Design one end of a hose reel's spool. Distances are from the spool's middle plane, angles as seen from outside.

The middle of the drum is a case 260 mm in diameter. Four M5 studs stick out of it at 120 mm radius, at 54.5° and every 90° on; their inner nuts give a seat at 35 mm. A hub bolts on from outside, with a 40 mm spigot and four M5 screws at 25 mm radius, at 45° and every 90°. Up to 16 N m passes from hub to studs.

The part continues the drum out to 70 mm and then retains two layers of 27 mm hose, with room for a loose third. Fixed parts stand outside it: within 95 mm of the axis they reach in to 57 mm, from there to 145 mm radius to 73 mm, and beyond that to 87 mm. Hands and hose will rub on its edge.

It's for outdoor use, 4,000 a year. Our presses stop at 400 mm.

The third layer settles the size: on a drum of about 132 mm radius, three layers reach 132 + 3 x 27 = 213 mm, so the flange is 219 mm in radius. That is too large for the presses, so the part is spun from 1.2 mm DC01 drawing steel, drilled in a jig and powder coated.

A dish 35.6 mm deep makes floor, drum wall and flange in one piece, and leaves a recess outside for the hub and the fixed parts near it. The wall grows from 131.7 to 132.7 mm radius, a slope that lets it off the spinning former. The flange's hose side is at 70.6 mm and its outer side at 71.8, clear of the fixed parts.

The edge is rolled outward to a 4 mm radius. It stiffens the thin flange, gives hands and hose a smooth edge, and ends at 78.6 mm.

The centre hole is 40.4 mm: two coats of 0.08 mm still leave the spigot 0.24 mm of play on the diameter. At the hub screws, 16 N m means 160 N each.

The part in FreeCAD (millimetres):

```python
"""Far spool half. z = 0 is the floor's inner side, 35 mm from the spool's middle plane, and z points outward."""

from math import atan2, cos, hypot, radians, sin, tan
import FreeCAD as App
import Part
from FreeCAD import Vector

M5_HOLE = 5.5
SPOOL_T, FLOOR_Y, FLANGE_Y, RIM_R, CURL_R, CURL_ANGLE = 1.2, 35, 70.6, 219, 4, 290
DISH_R, DISH_DRAFT, DISH_FILLET = 131.7, 1, 4
DRUM_BOLT_R, DRUM_BOLT_ANGLE = 120, 35.5
HUB_BOLT_R = 25
SPIGOT_D = 40
SPIGOT_PLAY = 0.4


def dish_line(depth):
    """The spool half's section from the axis to the end of its rolled rim, depth outside its hose side."""
    high, slope = FLANGE_Y - FLOOR_Y, DISH_DRAFT / (FLANGE_Y - FLOOR_Y)
    wall = DISH_R - depth * (hypot(1, slope) - slope)
    lean = atan2(high, DISH_DRAFT)
    foot_r, head_r = DISH_FILLET + SPOOL_T - depth, DISH_FILLET + depth
    foot = foot_r * tan(lean / 2)  # tangent lengths of the two bends
    head = head_r * tan(lean / 2)

    def curl(angle):
        r = CURL_R - depth
        return (RIM_R - CURL_R + r * cos(radians(angle)), high + CURL_R + r * sin(radians(angle)))

    points = [
        (0, depth),
        (wall - foot, depth),
        (wall - foot + foot_r * sin(lean / 2), depth + foot_r * (1 - cos(lean / 2))),
        (wall + foot * cos(lean), depth + foot * sin(lean)),
        (wall + DISH_DRAFT - head * cos(lean), high + depth - head * sin(lean)),
        (wall + DISH_DRAFT + head - head_r * sin(lean / 2), high + depth - head_r * (1 - cos(lean / 2))),
        (wall + DISH_DRAFT + head, high + depth),
        curl(-90),
        curl(-90 + CURL_ANGLE / 2),
        curl(-90 + CURL_ANGLE),
    ]
    return [Vector(x, 0, z) for x, z in points]


def dish_edges(p):
    """The lines and arcs through the points of a dish line."""
    return [
        Part.LineSegment(p[0], p[1]).toShape(),
        Part.Arc(p[1], p[2], p[3]).toShape(),
        Part.LineSegment(p[3], p[4]).toShape(),
        Part.Arc(p[4], p[5], p[6]).toShape(),
        Part.LineSegment(p[6], p[7]).toShape(),
        Part.Arc(p[7], p[8], p[9]).toShape(),
    ]


inner, outer = dish_line(0), dish_line(SPOOL_T)
edges = dish_edges(inner) + dish_edges(outer)
edges.append(Part.LineSegment(inner[0], outer[0]).toShape())
edges.append(Part.LineSegment(inner[-1], outer[-1]).toShape())
section = Part.Face(Part.Wire(Part.sortEdges(edges)[0]))
dish = section.revolve(Vector(0, 0, 0), Vector(0, 0, 1), 360)

bottom = Vector(0, 0, -2 * SPOOL_T)
spool_holes = [Part.makeCylinder((SPIGOT_D + SPIGOT_PLAY) / 2, 4 * SPOOL_T, bottom)]
for bolt_r, start in ((HUB_BOLT_R, 45), (DRUM_BOLT_R, -DRUM_BOLT_ANGLE)):
    for i in range(4):
        angle = radians(start + 90 * i)
        at = bottom + Vector(bolt_r * cos(angle), bolt_r * sin(angle), 0)
        spool_holes.append(Part.makeCylinder(M5_HOLE / 2, 4 * SPOOL_T, at))

result = dish.cut(Part.makeCompound(spool_holes))
Part.show(result)
```
